A small toy motor needs a pinion on its shaft. The shaft is 1 mm across, finely knurled to 1.04 over the crests, and stands 4 mm out of the motor's face, x 0. The pinion must not touch that face, and the assembler has no gauge to set the gap.

It drives a nylon wheel with 37 teeth, module 0.3, 20 degrees, shifted in by 0.33 module. The wheel lies from x 5.5 to 7.1, beyond the shaft's end, floats 0.2 either way, and its axis is 6.75 mm away. The wanted reduction is 4.625.

Speed is 6,900 rpm; torque at stall is 0.29 mN m. Keep within 3.5 mm of the shaft's axis and short of x 9. From x 0.2 to 1.1 a fixed stop for the motor comes within 2.2 mm of that axis, and the pinion must clear it. Make 20,000 a year.

Eight teeth give the ratio, and their roots are only 1.67 across. A 1 mm shaft pressed inside them would leave a wall of about 0.34, which the fit could split. The wheel lies beyond the shaft's end anyway, so grip and teeth are kept apart.

The grip is a plain hub, 3.4 across and 4 long, with a wall of 1.2 round a 0.98 bore. The bore is blind and 3.2 deep. It stops on the shaft's end, and the hub then stands 0.8 off the motor without a gauge. A countersink starts it on the shaft.

The teeth follow, solid and 3 wide, from x 4.8 to 7.8, so the wheel stays in mesh through its float. They are shifted out by 0.33 module for thicker roots, and carry 0.29 / 1.2 = 0.24 N at stall. Acetal suits the press fit and runs dry on nylon.

CAD program (build123d, mm):

```python
"""Pinion. The press fit lies in a plain hub, whose blind bore stops on the shaft's end; the teeth beyond are solid.
z = 0 is the hub's open end, at x 0.8 from the motor's face; z runs along x."""

from math import acos, cos, pi, radians, sin, tan
from build123d import *

PINION_TEETH = 8
FIRST_MODULE = 0.3
SHIFT, DEDENDUM, BACKLASH = 0.33, 1.55, 0.36  # in modules
SHAFT_D = 1
SHAFT_L = 4
SHAFT_GRIP = 0.02
PINION_X, PINION_HUB_D, PINION_HUB_L, PINION_W = 0.8, 3.4, 4, 3
SIDES = (-1, 1)
FROM_BASE = (Align.CENTER, Align.CENTER, Align.MIN)


def level(z):
    return Plane.XY.offset(z)


def teeth(count, module):
    """Involute teeth with deep round roots, one of them on +x. Pinions are shifted out; the wheels give the backlash."""
    pinion, pressure = count == PINION_TEETH, radians(20)
    shift = SHIFT if pinion else -SHIFT
    pitch = module * count / 2
    base, root, tip = pitch * cos(pressure), pitch + module * (shift - DEDENDUM), pitch + module * (shift + 1)
    thick = module * (pi / 2 + 2 * shift * tan(pressure) - (0 if pinion else BACKLASH))

    def flank(r, k, side):
        roll = acos(min(base / r, 1))
        a = 2 * pi * k / count + side * (thick / (2 * pitch) + tan(pressure) - pressure - tan(roll) + roll)
        return r * cos(a), r * sin(a)

    with BuildSketch() as gear:
        with BuildLine():
            for k in range(count):
                for side in SIDES:
                    ThreePointArc(*(flank(r, k, side) for r in (base, (base + tip) / 2, tip)))
                RadiusArc(flank(tip, k, -1), flank(tip, k, 1), -tip)
                gap = 2 * pi * (k + 0.5) / count
                ThreePointArc(flank(base, k, 1), (root * cos(gap), root * sin(gap)), flank(base, k + 1, -1))
        make_face()
    return gear.sketch


with BuildPart() as pinion:
    Cylinder(PINION_HUB_D / 2, PINION_HUB_L, align=FROM_BASE)
    extrude(level(PINION_HUB_L) * teeth(PINION_TEETH, FIRST_MODULE), PINION_W)
    with Locations(Plane(origin=(0, 0, 0), z_dir=(0, 0, -1))):
        CounterSinkHole((SHAFT_D - SHAFT_GRIP) / 2, SHAFT_D / 2 + 0.2, SHAFT_L - PINION_X, 60)

result = pinion.part
```
